Each nozzle of a placement head hangs from the slider of its own lifting motor, and this part carries the small hollow motor that turns the nozzle. Taking the slider's front face at its lower end as datum, the slider is 12 mm wide and 60 mm high, with M3 threads 10 and 40 mm up; the turning motor, 14 mm in diameter, has its axis 14 mm in front and its shoulder 61 mm down, with an M10 x 0.75 nose 6 mm long below that, and a return spring hooks on 9 mm in front and 58 mm up. Neighbouring units stand at 16 mm pitch, the nozzle's tip lies 135 mm down and presses parts into paste with 2.5 N, placements must repeat within 0.05 mm, and 1,200 carriers are needed a year.

At 16 mm pitch the carrier can be 15 mm wide, which leaves 1 mm between neighbours. It is an L: a flat back on the slider and a foot under the turning motor.

A groove 12 mm wide and 1.5 mm deep down the back fits over the slider, so the carrier can't twist on its two screws, which stand in one line.

The back is 5 mm thick. The placing force acts 11.5 mm in front of its middle and bends the free 61 mm, which moves the tip by 2.5 x 11.5 x 61/(71,700 x 156) x 104 = 0.016 mm. That is a third of the 0.05 mm allowed.

Only 2.5 mm of metal is left beside the motor's fine thread, hence strong 7075-T6. It is milled from bar, tumbled and anodised, and weighs about 35 g; steel would make it nearly 100 g, all of it lifted at every stroke. The spring's peg is milled in one piece with it.

The model, in FreeCAD:

```python
"""Spindle carrier. Its back has a seat for the lifting motor's slider.

The slider's front face lies at y = 126 and its lower end at z = 1085. The brief's "in front" is +y, the way that is named BACK here.
"""

import FreeCAD as App
import Part
from FreeCAD import Vector

BACK = Vector(0, 1, 0)
UP = Vector(0, 0, 1)
CLEARANCE = {3: 3.4, 4: 4.5, 5: 5.5, 6: 6.6, 8: 9, 10: 11, 16: 17.5}

NOZZLE_Y = 140
CARRIER_W, CARRIER_Y, CARRIER_Z, CARRIER_TOP, CARRIER_LIP, Z_SLIDER_W = 15, (126, 131), (1014, 1024), 1150, 1.5, 12
TURN_NOSE = 10
SPRING_Y, SPRING_Z, PEG_D, PEG_L, PEG_NECK, PEG_GROOVE = 135, (1143, 1207), 3, 7, 2.4, 0.8
SCREW_D, SCREW_GRIP, SCREW_Z = 3, 5, (1095, 1125)


def spring_pegs(x, z):
    pegs = []
    for y, d in (
        ((CARRIER_Y[1], SPRING_Y - PEG_GROOVE / 2), PEG_D),
        ((SPRING_Y - PEG_GROOVE / 2, SPRING_Y + PEG_GROOVE / 2), PEG_NECK),
        ((SPRING_Y + PEG_GROOVE / 2, CARRIER_Y[1] + PEG_L), PEG_D),
    ):
        pegs.append(Part.makeCylinder(d / 2, y[1] - y[0], Vector(x, y[0], z), BACK))
    return pegs


back, nose = CARRIER_Y[0] - CARRIER_LIP, NOZZLE_Y + CARRIER_W / 2
points = [
    (back, CARRIER_Z[0]),
    (nose, CARRIER_Z[0]),
    (nose, CARRIER_Z[1]),
    (CARRIER_Y[1], CARRIER_Z[1]),
    (CARRIER_Y[1], CARRIER_TOP),
    (back, CARRIER_TOP),
]
profile = Part.makePolygon([Vector(-CARRIER_W / 2, y, z) for y, z in points + points[:1]])
carrier = Part.Face(profile).extrude(Vector(CARRIER_W, 0, 0))

carrier = carrier.cut(Part.makeBox(
    Z_SLIDER_W, CARRIER_LIP, CARRIER_TOP - CARRIER_Z[0],
    Vector(-Z_SLIDER_W / 2, back, CARRIER_Z[0])))
carrier = carrier.multiFuse(spring_pegs(0, SPRING_Z[0])).removeSplitter()

# M10 x 0.75 for the motor's nose
carrier = carrier.cut(Part.makeCylinder(
    TURN_NOSE / 2, CARRIER_Z[1] - CARRIER_Z[0], Vector(0, NOZZLE_Y, CARRIER_Z[0]), UP))

# Clearance holes
for z in SCREW_Z:
    carrier = carrier.cut(Part.makeCylinder(
        CLEARANCE[SCREW_D] / 2, SCREW_GRIP, Vector(0, CARRIER_Y[1] - SCREW_GRIP, z), BACK))

result = carrier
Part.show(result)
```
